We need a hub that joins a fan's impeller to its motor shaft, 150 a year. All distances are from the motor's flange face.

The shaft is 28 mm in diameter and 60 long, with an 8 × 7 key from 25 to 57, standing 3 out of the shaft. The impeller's back disc is steel, 5 thick, and lies from 28 to 33; its bore is made to suit your hub, and it is welded on. A mounting plate fills the first 12 mm, and screw heads on a 130 mm circle reach to 20. Stay within 75 at the front, so that the air can turn.

Torque is 13 N m running and 30 at start, at 2,890 rpm, day and night. The impeller must not work loose or run out of true.

The hub must be weldable, true and tight on its shaft. I turn it from S355 bar; a carbon steel such as C45 would risk cracks at the disc's weld.

It is 80 across and 46 long, from 22 to 68. That clears the screw heads and covers the last 38 mm of the shaft, including the whole key.

The bore is 27.96, so the hub is shrunk on and can't fret or sit off centre. A broached keyway backs up the shrink fit: 30 N m at 14 mm radius is 2.1 kN, and on 3 × 24 mm of straight key flank that is 30 MPa. An M8 set screw, a quarter turn from the keyway and 50 from the flange, secures it along the shaft.

The turned edges have a 1 mm chamfer, which also leads the shaft in.

The model, in CadQuery:

```python
"""Fan hub. z runs toward the motor, whose flange face lies at z = 148."""

import cadquery as cq

KEYS = {28: (8, 7, 4), 30: (8, 7, 4), 38: (10, 8, 5), 40: (12, 8, 5), 44: (12, 8, 5)}  # DIN 6885: width, height, depth in the shaft
HUB_PRESS = 0.04  # undersize of a hub that is shrunk on a motor shaft
FAN_HUB_D = 80
FAN_HUB_XS = (80, 126)
FAN_SCREW_X = 98
FAN_MOTOR = (220, 340, 130, 8, 110, 28, 60)


def keyway_depth(d):
    """From the axis to the floor of a hub's keyway."""
    return d / 2 + KEYS[d][1] - KEYS[d][2] + 0.3


def keyway(d, start, end):
    return cq.Workplane("XY", origin=(0, 0, start)).box(
        keyway_depth(d), KEYS[d][0], end - start, centered=(False, True, False)
    )


hub = (
    cq.Workplane("XY", origin=(0, 0, FAN_HUB_XS[0]))
    .circle(FAN_HUB_D / 2)
    .circle((FAN_MOTOR[5] - HUB_PRESS) / 2)
    .extrude(FAN_HUB_XS[1] - FAN_HUB_XS[0])
    .faces("|Z")
    .edges()
    .chamfer(1)
)
screw_hole = cq.Workplane("XZ").center(0, FAN_SCREW_X).circle(8 / 2).extrude(-FAN_HUB_D)

result = hub.cut(keyway(FAN_MOTOR[5], *FAN_HUB_XS)).cut(screw_hole)
```
